We need a cap that holds a pair of angular contact bearings in the support block of a ball screw. Datum: the screw's axis and the block's front face. The block has a 28 H7 bore, in which the outer rings' face lies 1.7 deep, and four M3 threads at ±12.5 by ±12.5. The inner rings turn, and are 17.1 across; the 16 mm screw runs through.

On the cap's front sits a glued rubber stop ring, 17 x 27 x 10, whose free face must stand 13.3 ahead of the block. The screw can pull on the bearings with 543 N toward the cap. A carriage passes over, its underside 22 above the axis. The cap must clamp the rings, not the block. Two per machine, 400 a year.

The carriage decides the outline. The four countersinks with a 1 mm rim need a 44 mm circle, but its 22 mm radius would touch the carriage. So the cap is turned from 40 mm square 6061 bar, and the bar's own faces remain as four flats. That leaves 2 mm above, with no milling.

A 2 mm spigot, 27.94 across, enters the bore and meets the outer rings while the flange still stands 0.3 mm off the block, so the screws clamp the rings. Inside the spigot a 23 mm recess clears the turning inner rings, and an 18 mm hole passes the screw with 1 mm all round.

The front has a 27.2 mm recess, 1 mm deep, which centres the rubber ring. The M3 heads are countersunk, out of the way of whatever squeezes the ring. At 543 N each screw carries 136 N, about 27 MPa.

CAD program (CadQuery, mm):

```python
"""Bearing cap. Its spigot clamps the outer rings; its face carries a bumper. The four flats are the faces of the square bar that it is turned from.
z = 0 is the cap's front, 4.3 ahead of the block's front face; z runs along the screw's axis toward the block."""

import cadquery as cq

CLEARANCE = {2.5: 2.9, 3: 3.4, 4: 4.5, 5: 5.5, 6: 6.6, 8: 9}
SUPPORT_TOP = 20
FIXED_BEARING = (12, 28, 8)
CAP_D, CAP_T, CAP_SPIGOT, CAP_SCREW = 44, 4, 2, 12.5
CAP_FLATS = 2 * SUPPORT_TOP                                     # flush with the top of the block, so that the carriage passes over both
BUMPER, BUMPER_SUNK = (17, 27, 10), 1                           # 80 Shore A; it can give 6 before anything else meets

recess, spigot, top = BUMPER[1] / 2 + 0.1, FIXED_BEARING[1] / 2 - 0.03, CAP_T + CAP_SPIGOT
cap = (
    cq.Workplane("XZ")
    .polyline([(recess, 0), (CAP_D / 2, 0), (CAP_D / 2, CAP_T), (spigot, CAP_T), (spigot, top - 0.4), (spigot - 0.4, top), (11.5, top), (11.5, BUMPER_SUNK + 3),
               (9, BUMPER_SUNK + 3), (9, BUMPER_SUNK), (recess, BUMPER_SUNK)])
    .close()
    .revolve(360, (0, 0), (0, 1))
    .intersect(cq.Workplane("XY").rect(CAP_FLATS, CAP_FLATS).extrude(top))
    .faces("<Z").workplane(origin=(0, 0, 0))
    .rarray(2 * CAP_SCREW, 2 * CAP_SCREW, 2, 2)
    .cskHole(CLEARANCE[3], 2.24 * 3, 90)
)

result = cap
```
